- The fixed housing of a camera head's roll joint, filled with dry gas at 0.5 bar. Datum: front face of the cradle that carries it; z runs forward, x down.
- Cradle: bore 62.4 mm, five M3 screws from behind on a 69.6 mm circle at 0, 75, 135, 225 and 285° from x, gripping 7 mm.
- Spindle: two 6804 bearings (32 mm outside, 7 wide) at z 43 to 50 and 60 to 67; two 25 × 35 × 4 lip seals at z 72 to 80. Its 50 mm flange turns at z = 80.5.
- Inside, a 57.9 mm motor plate enters from behind and hangs on three M3 spacers at 23 mm radius, at 60, 180 and 300° from x, seated at z = 43, 6 mm grip.
- Load: a 70 N knock, 200 mm ahead of the cradle.
- Sewage outside. 150 a year.

Everything here is round about one axis, so it is turned from a 6061 blank; drilling and tapping follow.

A 70 N knock acts 136 mm ahead of the front bearing's middle. With bearing centres 17 mm apart, the front one takes 70 × 153/17 = 630 N, which these bearings bear at rest. Between the seats a land with a 27 mm bore backs both outer rings and clears the inner ones.

A 58 mm bore behind z = 43 lets the motor plate slide in. Its floor holds the three spacer threads, which are blind and so cannot leak.

The spigot is 7 mm long, with a groove for a 1.5 mm O-ring in the cradle's bore. The 75.6 mm flange is 12 mm thick, enough for blind M3 threads 8.8 mm deep with their drill points.

In front the outside tapers from 66 to 46 mm. It stops 0.5 mm short of the turning flange, which shields the outer seal from coarse grit.

The model, in CadQuery:

```python
"""Barrel."""

from math import cos, hypot, radians, sin
import cadquery as cq

PITCH = {2: 0.4, 2.5: 0.45, 3: 0.5, 4: 0.7, 5: 0.8, 6: 1, 8: 1.25}
TAP_DRILL = {2: 1.6, 2.5: 2.05, 3: 2.5, 4: 3.3, 5: 4.2, 6: 5, 8: 6.8}
GROOVE = {1: (1.4, 0.75), 1.5: (2, 1.15), 2: (2.7, 1.5)}
LEAD_IN = 0.4
N7 = 0.02
B6804 = (20, 32, 7, 23.8)
CRADLE_BORE = 62.4
BARREL_FLANGE, BARREL_D, BARREL_BORE, BARREL_L, BARREL_FLOOR, BARREL_SPIGOT, BARREL_PCD = 75.6, 66, 58, 80, 43, 7, 69.6
BARREL_ANGLES, BARREL_GRIP = (0, 75, 135, 225, 285), 7  # from x, which points down; spaced so that a driver gets past what lies behind the cradle
FRONT_BEARING_AT = 60
HEAD_SEAL_D = 35
HEAD_SEAL_W = 4
NOSE_AT = 59
NOSE_D = 46
POST_R = 23
POST_ANGLES = (60, 180, 300)
POST_GRIP = 6


def circle_of(d, angles=(45, 135, 225, 315)):
    return [(d / 2 * cos(radians(a)), d / 2 * sin(radians(a))) for a in angles]


def tapped(body, points, z, d, grip):
    """Blind threads for screws that go in by grip."""
    thread = grip + 2 * PITCH[d]
    face = cq.Workplane("XY", origin=(0, 0, z)).pushPoints(points)
    drilled = face.circle(TAP_DRILL[d] / 2).extrude(thread + 1.6 * PITCH[d])
    threaded = face.circle(d / 2).extrude(thread)
    return body.cut(drilled).cut(threaded)


def ring_groove(body, bore, middle, cord):
    """The groove on a spigot for an O-ring that seals in that bore."""
    width, depth = GROOVE[cord]
    groove = (
        cq.Workplane("XZ")
        .moveTo(bore / 2 - depth + 1.5, middle)
        .rect(3, width)
        .revolve(360, (0, 0), (0, 1))
    )
    return body.cut(groove)


def barrel_screws():
    return circle_of(BARREL_PCD, BARREL_ANGLES)


def posts():
    return circle_of(2 * POST_R, POST_ANGLES)


spigot_r = (CRADLE_BORE - 0.05) / 2
flange_r = BARREL_FLANGE / 2
barrel_r = BARREL_D / 2
nose_r = NOSE_D / 2
bore_r = BARREL_BORE / 2
seat_r = (B6804[1] - N7) / 2
seal_r = HEAD_SEAL_D / 2
shoulder_r = 27 / 2
rear_seat_end = BARREL_FLOOR + B6804[2]
seal_at = BARREL_L - 2 * HEAD_SEAL_W

# the lead-in at the nose runs back along the cone
nose_slant = hypot(barrel_r - nose_r, BARREL_L - NOSE_AT)
nose_dr = LEAD_IN * (barrel_r - nose_r) / nose_slant
nose_dz = LEAD_IN * (BARREL_L - NOSE_AT) / nose_slant

profile = [
    # outside, upwards
    (spigot_r - LEAD_IN, -BARREL_SPIGOT),
    (spigot_r, -BARREL_SPIGOT + LEAD_IN),
    (spigot_r, 0),
    (flange_r - LEAD_IN, 0),
    (flange_r, LEAD_IN),
    (flange_r, 12),
    (barrel_r, 16),
    (barrel_r, NOSE_AT),
    (nose_r + nose_dr, BARREL_L - nose_dz),
    (nose_r - LEAD_IN, BARREL_L),
    # inside, downwards
    (seal_r + LEAD_IN, BARREL_L),
    (seal_r, BARREL_L - LEAD_IN),
    (seal_r, seal_at),
    (seat_r + LEAD_IN, seal_at),
    (seat_r, seal_at - LEAD_IN),
    (seat_r, FRONT_BEARING_AT),
    (shoulder_r + LEAD_IN, FRONT_BEARING_AT),
    (shoulder_r, FRONT_BEARING_AT - LEAD_IN),
    (shoulder_r, rear_seat_end + LEAD_IN),
    (shoulder_r + LEAD_IN, rear_seat_end),
    (seat_r, rear_seat_end),
    (seat_r, BARREL_FLOOR + LEAD_IN),
    (seat_r + LEAD_IN, BARREL_FLOOR),
    (bore_r, BARREL_FLOOR),
    (bore_r, -BARREL_SPIGOT + LEAD_IN),
    (bore_r + LEAD_IN, -BARREL_SPIGOT),
]

barrel = cq.Workplane("XZ").polyline(profile).close().revolve(360, (0, 0), (0, 1))
barrel = ring_groove(barrel, CRADLE_BORE, -BARREL_SPIGOT / 2, 1.5)
barrel = tapped(barrel, barrel_screws(), 0, 3, BARREL_GRIP)
barrel = tapped(barrel, posts(), BARREL_FLOOR, 3, POST_GRIP)

result = barrel
```
